This cover closes the brush windows round the rear of a motor, over a seat 107.9 mm across and 27 mm wide, and is lined with 2 mm of soft foam that must be squeezed by 0.8 mm when shut. A toggle latch, spot-welded on near its two ends, draws it up with about 80 N, and to come off to the rear it must spring open over a 113 mm rim without taking a set. It lives in dusty sheds with the odd splash, and 1,000 are needed a year.

The cover must pull evenly all round yet open by hand, so it's a thin open ring. I use 0.6 mm DC01, laser-cut, rolled, and painted after the latch is welded on.

The pull hardly matters: 80 / (26.5 × 0.6) = 5 MPa. Opening does. To pass the rim the ring's radius grows from about 55 to 59 mm, which bends the sheet to 210,000 × 0.3 × (1/55.4 − 1/58.8) = 66 MPa on average, and about twice that opposite the gap. Twice the thickness would bring that spot to some 260 MPa, where soft steel is likely to take a set.

The bore is 110.3 mm when shut, which is the seat plus 1.2 mm of squeezed foam each side. The width of 26.5 mm leaves 0.25 mm at each edge of the seat. A 3° gap, 2.9 mm wide, lets the ends draw together as the latch closes.

CAD program (CadQuery, mm):

```python
"""Band."""

import cadquery as cq

SHELL_RECESS = 108
SHELL_SLIP = 0.12
BAND_SEAT_D = SHELL_RECESS - SHELL_SLIP
BAND_W, BAND_T = 26.5, 0.6
BAND_GAP = 3
GASKET_T, GASKET_SQUEEZE = 2, 0.8  # the sponge seals the windows and is the latch's spring, about 80 N
BAND_R = BAND_SEAT_D / 2 + GASKET_T - GASKET_SQUEEZE + BAND_T
radius = BAND_R - BAND_T
thickness = BAND_T
gap = BAND_GAP

ring = (
    cq.Workplane("XZ")
    .moveTo(radius + thickness / 2, 0)
    .rect(thickness, BAND_W)
    .revolve(360 - gap, (0, 0, 0), (0, 1, 0))
    .rotate((0, 0, 0), (0, 0, 1), gap / 2)
)

result = ring
```
